- Carries both bearings of a small fan motor and, on its outside, the stator. One per fan, 100,000 a year.
- Datum: the front end of the tube; mm aft.
- Two ball bearings 3 × 8 × 4, glued in, one flush at 0 and one flush at 25. A spring presses the front one aft and the rear one forward with about 3 N. Outer rings are 0.75 thick.
- Shaft 3 across runs through.
- Stator stack: bore 10.06, from 0 to 12, slid on from the front and glued; it needs a stop at 12.
- Behind the stack an insulator with an 11.4 bore surrounds the tube up to 17.
- From 19.5 to 25 the tube is held in the plastic of the fan frame, which is moulded round it. It must neither slide nor turn there.
- Continuous running at 60 °C for five years.

Bearing seats in plastic would creep over five years at 60 °C, so the tube is metal. Free-cutting brass C360 turns quickly from bar, and the two seats can be bored true to each other.

The seats are 8.02 mm, which leaves a film for the glue. Between them the bore drops to 6.8 mm. That makes shoulders 0.6 mm high, which take the preload on the 0.75 mm outer rings and stay clear of the shields.

Outside, the front 12 mm is 10 mm across, for the stack. The rest is 11 mm, and the step is the stack's stop. The wall over the front seat is 1.0 mm. In the moulded length, a groove 1.5 mm wide and 0.5 mm deep locks the tube lengthwise but, being round, would let it turn. A straight knurl from 20 to 25 stops that: 69 flutes at 0.5 mm pitch, 0.2 mm deep. It is rolled before the rear seat is bored, on a length turned to 10.84 mm, as rolling raises the crests to 11 mm. A 0.3 mm chamfer at the front leads the stack on.

CAD program (FreeCAD, mm):

```python
"""Bearing tube. Two seats for 693 bearings, with play for retaining compound; in the frame a groove holds it lengthwise and a knurl against turning. Z runs aft; the tube's front end, the brief's 0, lies at Z = 9.5."""

import FreeCAD as App
import Part
from FreeCAD import Vector

BEARING_D = 8
BEARING_W = 4
TUBE_Z, TUBE_END, TUBE_D, TUBE_FOOT_D, TUBE_BORE, TUBE_SEAT = 9.5, 34.5, 10, 11, 6.8, BEARING_D + 0.02
TUBE_GROOVE_Z, TUBE_GROOVE_W, TUBE_GROOVE_D = 31, 1.5, 10
KNURL_Z, KNURL_FLUTES, KNURL_DEPTH = 29.5, 69, 0.2  # 0.5 mm pitch
STACK_Z = TUBE_Z
LAMINATIONS = 24
LAMINATION_T = 0.5
STACK_END = STACK_Z + LAMINATIONS * LAMINATION_T


def turned(*profile):
    """A solid of revolution about Z from (radius, z) corners."""
    points = [Vector(r, 0, z) for r, z in profile]
    face = Part.Face(Part.makePolygon(points + points[:1]))
    return face.revolve(Vector(0, 0, 0), Vector(0, 0, 1), 360)


seat, bore, nose, foot, groove = TUBE_SEAT / 2, TUBE_BORE / 2, TUBE_D / 2, TUBE_FOOT_D / 2, TUBE_GROOVE_D / 2
front, rear, groove_end = TUBE_Z + BEARING_W, TUBE_END - BEARING_W, TUBE_GROOVE_Z + TUBE_GROOVE_W

result = turned((seat, TUBE_Z), (nose - 0.3, TUBE_Z), (nose, TUBE_Z + 0.3), (nose, STACK_END), (foot, STACK_END),
                (foot, TUBE_GROOVE_Z), (groove, TUBE_GROOVE_Z), (groove, groove_end), (foot, groove_end), (foot, TUBE_END),
                (seat, TUBE_END), (seat, rear), (bore, rear), (bore, front), (seat, front))

# Straight knurl of 90 degree flutes, open at the rear end
corners = [Vector(foot + KNURL_DEPTH, 0, KNURL_Z), Vector(foot, KNURL_DEPTH, KNURL_Z),
           Vector(foot - KNURL_DEPTH, 0, KNURL_Z), Vector(foot, -KNURL_DEPTH, KNURL_Z)]
flute = Part.Face(Part.makePolygon(corners + corners[:1])).extrude(Vector(0, 0, TUBE_END + 1 - KNURL_Z))
flutes = [flute.rotated(Vector(0, 0, 0), Vector(0, 0, 1), i * 360 / KNURL_FLUTES) for i in range(KNURL_FLUTES)]
result = result.cut(flutes)

Part.show(result)
```
